- Closes one end of a robot's rear bumper, so that stems and hose can't hook into the open fold.
- Measure outwards from the centre line of the frame's end tube, and up from the floor.
- The bumper is 2 mm sheet with 2 mm inside bends. Its inner faces run along the bottom at height 120 from 148 to 166 out, up the front at 166 out to height 149, then slope back to 105 out at height 225.
- A push on the corner reaches 130 N, and the bumper then moves in by up to 52 mm.
- With the bumper right in, a steered wheel's drum passes close inside this part. Its corner comes out to 63 mm at a height of about 150, at full lock with the axle rocked by 4° and that wheel up. Sideways it is then about 7 mm from this part's inner face. Keep clear.
- Two per robot, 60 robots a year.

The sheet's inner faces give three sides of the outline, so a flat plate dropped into the fold is enough. It is 2 mm S235 like the bumper, which suits the weld, and its two front corners are rounded by 2 mm to sit in the bends. It is laser-cut and, at about 105 mm high, small enough to tumble.

The free back edge is the real choice. Upright at 105 mm, it would stand at 53 mm with the bumper in and overlap the drum's corner by 10 mm. It is therefore raked and runs from 105 mm at the top to 115 mm at the foot. At a height of 150 mm it then stands at about 60 mm, which cuts the overlap to 3 mm. The rest of the clearance is sideways, about 7 mm, and should be tried all the way to full lock with the axle rocked and that wheel up. On a level axle the drum stands about 11 mm further in, which would hide a touch. The edge stops 4 mm below the sheet's top.

The part in build123d (millimetres):

```python
"""Rear cheek, drawn flat: x runs outward from the centre line of the frame's end tube, and y up from the floor."""

import math
from build123d import *

Z = Vector(0, 0, 1)
SHEET = 2
BUMPER = {"rear": [(107, 226), (168, 150), (168, 118), (148, 118)], "front": [(100, 252), (170, 209), (170, 126), (150, 126)]}
CHEEK_BACK = {"rear": (105, 4), "front": (86, 12)}  # its back edge, and how far that ends below the skin's top
CHEEK_RAKE = {"rear": 10, "front": 0}  # that edge's foot is set back, so that the pushed-in bumper clears the steered drum on the rocked axle


def outline(corners):
    """A face through the corners (u, v) or (u, v, radius)."""
    points, turns, edges = [Vector(c[0], c[1]) for c in corners], [], []
    for k, (p, c) in enumerate(zip(points, corners)):
        a, b = (points[k - 1] - p).normalized(), (points[(k + 1) % len(points)] - p).normalized()
        r, half = c[2] if len(c) > 2 else 0, math.radians(a.get_angle(b)) / 2
        turns.append((p + a * (r / math.tan(half)), p + (a + b).normalized() * (r / math.sin(half) - r), p + b * (r / math.tan(half))) if r else (p,))
    for turn, following in zip(turns, turns[1:] + turns[:1]):
        if len(turn) == 3:
            edges.append(Edge.make_three_point_arc(*turn))
        if (following[0] - turn[-1]).length > 1e-6:
            edges.append(Edge.make_line(turn[-1], following[0]))
    face = Face(Wire(edges))
    return face if face.normal_at().Z > 0 else -face


def inset(path, t):
    """The path moved t to its left."""
    ways = [(Vector(b) - Vector(a)).normalized() for a, b in zip(path, path[1:])]
    lefts = [Z.cross(w) for w in [ways[0], *ways, ways[-1]]]
    return [tuple(Vector(p) + (a + b) * (t / (1 + a.dot(b))))[:2] for p, a, b in zip(path, lefts, lefts[1:])]


end = "rear"

heel, low, nose, top = inset(BUMPER[end][::-1], SHEET)
edge, drop = CHEEK_BACK[end]
back = [(edge, top[1] - drop), (edge + CHEEK_RAKE[end], heel[1], 3)]
with BuildPart() as cheek:
    extrude(outline([(*low, SHEET), (*nose, SHEET), top, *back]), SHEET / 2, both=True)

result = cheek.part
```
